A vacuum pad hangs from a beam by this part; make 1,200 a year. Datum: centre of the pad disc's top, heights upward.

- Disc: recess 27 mm across and 3 deep, threads M6 at (±15, ±12).
- Beam: 38 mm square along x. A sleeve, 40 long and 19.9 across, runs through it along y, 35 mm up when the pad is fully out. A 7.8 mm pin turns in it.
- Motion: the pad moves 5 mm toward the beam and rocks 5° each way about the pin.
- An 18 mm post on the beam reaches to 31 mm below the pin's axis. It must stop the rocking. A 14 mm spring runs from it into the disc.

The pane loads each pad with 736 N, either across the pin or along it. When pressed at one rim, the pad must be able to nod 5° along the pin without jamming on the sleeve.

With the pad pressed in, the beam's face is only 11 mm above the disc. An 8 mm base leaves 3 mm, of which rocking by 5° takes 2 mm at the edge of the 46 mm width. The M6 screws are countersunk for the same reason.

The ears stand 42 mm apart, 1 mm clear of the sleeve at each end, so the pad can nod 5° without pinching it. Their slots are 8 mm wide and give the 5 mm of travel. The base's 23.4 mm bore passes the spring and leaves 2.7 mm round the post, which is 31 mm x tan 5°, so the post stops the rocking there.

Load along the pin puts 736 N on one ear, at worst 37 mm above the base. In a section of 46 x 7 mm that is about 72 MPa, low for 6061-T6.

I mill it from a block; a pilot of 26.9 mm centres it in the disc.

The part in build123d (millimetres):

```python
"""Clevis."""

import math
from build123d import *

PILOT_D = 27
PILOT_HEIGHT = 2
PILOT_PLAY = 0.1
PAD_SCREW_X = 15
PAD_SCREW_Y = 12
CLEVIS_W, CLEVIS_GAP, EAR_THICK, EAR_R = 46, 42, 7, 20  # a pad that nods meets its post at 5 degrees, before its ears pinch the sleeve at 6.5
CLEVIS_BASE, CLEVIS_BORE, CLEVIS_SINK = 8, 23.4, 13.5
CLEVIS_L = CLEVIS_GAP + 2 * EAR_THICK
PIN_LEVEL = 35
SLOT_W = 8
FLOAT = 5
CLEVIS_HEIGHT = PIN_LEVEL + EAR_R
LEAD_IN, LONG_LEAD_IN = 0.5, 1
M6_CLEAR = 6.6
CUT = Mode.SUBTRACT


def rod(d, start, end, plane=Plane.XY, mode=Mode.ADD):
    with BuildSketch(plane.offset(start)) as section:
        Circle(d / 2)
    extrude(section.sketch, amount=end - start, mode=mode)


def block(size, start, end, at=(0, 0), r=0, mode=Mode.ADD):
    with BuildSketch(Plane.XY.offset(start)) as section:
        with Locations(at):
            RectangleRounded(*size, r) if r else Rectangle(*size)
    extrude(section.sketch, amount=end - start, mode=mode)


PAD_SCREWS = [(x * PAD_SCREW_X, y * PAD_SCREW_Y) for x, y in ((-1, -1), (1, -1), (1, 1), (-1, 1))]

run, rise = CLEVIS_W / 2, PIN_LEVEL - CLEVIS_BASE
flank = math.atan2(rise, run) + math.asin(EAR_R / math.hypot(run, rise))
touch = Vector(EAR_R * math.sin(flank), PIN_LEVEL + EAR_R * math.cos(flank))
with BuildPart() as clevis:
    with BuildSketch(Plane.XZ):
        with BuildLine():
            Polyline((-touch.X, touch.Y), (-run, CLEVIS_BASE), (-run, 0), (run, 0), (run, CLEVIS_BASE), touch)
            ThreePointArc(touch, (0, CLEVIS_HEIGHT), (-touch.X, touch.Y))
        make_face()
        with Locations((0, PIN_LEVEL - FLOAT / 2)):
            SlotCenterToCenter(FLOAT, SLOT_W, rotation=90, mode=CUT)
    extrude(amount=CLEVIS_L / 2, both=True)
    block((CLEVIS_W + 2, CLEVIS_GAP), CLEVIS_BASE, CLEVIS_HEIGHT + 1, mode=CUT)
    with BuildSketch(Plane.YZ):  # the fork's lead-in
        with Locations((0, CLEVIS_HEIGHT)):
            Trapezoid(CLEVIS_GAP + 2 * LONG_LEAD_IN, 2 * LONG_LEAD_IN, 45, rotation=180, align=(Align.CENTER, Align.MIN))
    extrude(amount=run, both=True, mode=CUT)
    rod(PILOT_D - PILOT_PLAY, -PILOT_HEIGHT, 0)
    chamfer(clevis.edges().sort_by(Axis.Z)[0], LEAD_IN)
    with Locations((0, 0, CLEVIS_BASE)):
        CounterSinkHole(CLEVIS_BORE / 2, CLEVIS_BORE / 2 + LEAD_IN, counter_sink_angle=90)
    with Locations(*[(x, y, CLEVIS_BASE) for x, y in PAD_SCREWS]):
        CounterSinkHole(M6_CLEAR / 2, CLEVIS_SINK / 2, counter_sink_angle=90)

result = clevis.part
```
